Body of the solenoid that drives a marking pin, 1,600 a year. It holds the coil and returns its magnetic flux round to a 9 mm plunger. Heights are from its underside.

Below: a nose with a 27 mm square flange, four M2.5 screws on a 21 mm square, and a pole of 10.95 mm that rises 10.2 mm into the body.

Inside, from height 5 up: a bobbin, 21.8 mm across and 20 high, then a steel ring, 21.95 across and 4.9 high, with 0.1 mm of play under the cap.

Above: a cap whose ears lie 27.1 mm apart over the sides, each with two M2 screws, 16 apart, at height 27.

The coil goes in wired, with its two leads and a cut-out lying on the winding at the rear: 5.4 wide, 2.4 thick, from height 7 to 20.5.

The winding may reach 120 °C. Up to 20 blows a second, in oily workshops.

Flux sets the material. It has to be soft magnetic and easy to cut, so free-cutting steel, milled from a block and nickel plated against rust.

The stack gives the height: 5 mm of floor plus 25 mm for bobbin, ring and play makes 30. Between the ears the body is 27 mm square. A 22 mm bore leaves 2.5 mm at the flats, and with the corners some 330 mm² of steel, over five times the plunger's 60 mm². The floor offers π × 11 × 5 = 173 mm² round the pole. So the plunger saturates first, not the body. Both bores are cut in one set-up, because pole and ring must line up for the plunger.

The rear has a 5.6 mm slot, open at the top, so the wired coil drops straight in. The nose's threads sit in the corners, where there is 2.6 mm between them and the coil's bore. The front has a shallow notch at top and bottom.

CAD program (FreeCAD, mm):

```python
"""Striker body. Its underside, the brief's height 0, lies at z = 26."""

import FreeCAD as App
import Part
from FreeCAD import Vector

PITCH = {2: 0.4, 2.5: 0.45, 3: 0.5, 4: 0.7, 5: 0.8, 6: 1, 8: 1.25}  # metric coarse threads
LEAD_IN = 0.4
BODY_Z = 26
BODY_TOP = 56
BODY_W = 27
NOSE_SCREWS = 21
POLE_D = 11
COIL_BORE = 22
COIL_Z = 31
PROTECTOR_Z = 33
LEAD_SLOT = 5.6
FACE_NOTCH = (10, 0.8, 2)
EAR_SCREW_Z = 53
EAR_SCREWS = 16
UP = Vector(0, 0, 1)
DOWN = Vector(0, 0, -1)
LEFT = Vector(-1, 0, 0)
RIGHT = Vector(1, 0, 0)


def pair(span, middle=0):
    return (middle - span / 2, middle + span / 2)


def grid(xs, ys, zs):
    return [Vector(x, y, z) for x in xs for y in ys for z in zs]


def slab(xs, ys, zs):
    return Part.makeBox(xs[1] - xs[0], ys[1] - ys[0], zs[1] - zs[0], Vector(xs[0], ys[0], zs[0]))


def drilled(shape, points, way, d, depth):
    """Holes from points on a face that looks that way."""
    for p in points:
        shape = shape.cut(Part.makeCylinder(d / 2, depth, p, way * -1))
    return shape


def coned(shape, points, way, d, mouth):
    for p in points:
        shape = shape.cut(Part.makeCone(mouth / 2, d / 2, (mouth - d) / 2, p, way * -1))
    return shape


def reamed(shape, points, way, d, depth):
    shape = drilled(shape, points, way, d, depth)
    return coned(shape, points, way, d, d + 2 * LEAD_IN)


def tapped(shape, points, way, m, depth, blind=False):
    shape = drilled(shape, points, way, m, depth)
    if blind:
        shape = drilled(shape, points, way, round(m - PITCH[m], 1), depth + 3 * PITCH[m])
    return shape


def slot(wide, high, middle, depth):
    """A round-ended slot along x, extruded up from its middle."""
    r = high / 2
    c = wide / 2 - r
    a = middle + Vector(-c, -r, 0)
    b = middle + Vector(c, -r, 0)
    d = middle + Vector(c, r, 0)
    e = middle + Vector(-c, r, 0)
    edges = [
        Part.LineSegment(a, b).toShape(),
        Part.Arc(b, middle + Vector(c + r, 0, 0), d).toShape(),
        Part.LineSegment(d, e).toShape(),
        Part.Arc(e, middle + Vector(-c - r, 0, 0), a).toShape(),
    ]
    return Part.Face(Part.Wire(edges)).extrude(Vector(0, 0, depth))


body = slab(pair(BODY_W), pair(BODY_W), (BODY_Z, BODY_TOP))
body = body.makeChamfer(0.8, [e for e in body.Edges if e.BoundBox.ZLength > 1])
body = reamed(body, [Vector(0, 0, BODY_TOP)], UP, COIL_BORE, BODY_TOP - COIL_Z)
body = reamed(body, [Vector(0, 0, BODY_Z)], DOWN, POLE_D, COIL_Z - BODY_Z)
body = tapped(body, grid(pair(NOSE_SCREWS), pair(NOSE_SCREWS), [BODY_Z]), DOWN, 2.5, 6, blind=True)
for way in (LEFT, RIGHT):
    body = tapped(body, grid([way.x * BODY_W / 2], pair(EAR_SCREWS), [EAR_SCREW_Z]), way, 2, 8.5)
body = body.cut(slab(pair(LEAD_SLOT), (0, BODY_W), (PROTECTOR_Z, BODY_TOP)))  # the coil goes in with its leads and its protector on
wide, deep, high = FACE_NOTCH
for z in (BODY_Z, BODY_TOP - high):
    body = body.cut(slot(wide, 4 * deep, Vector(0, -BODY_W / 2 - deep, z), high))

result = body.removeSplitter()
Part.show(result)
```
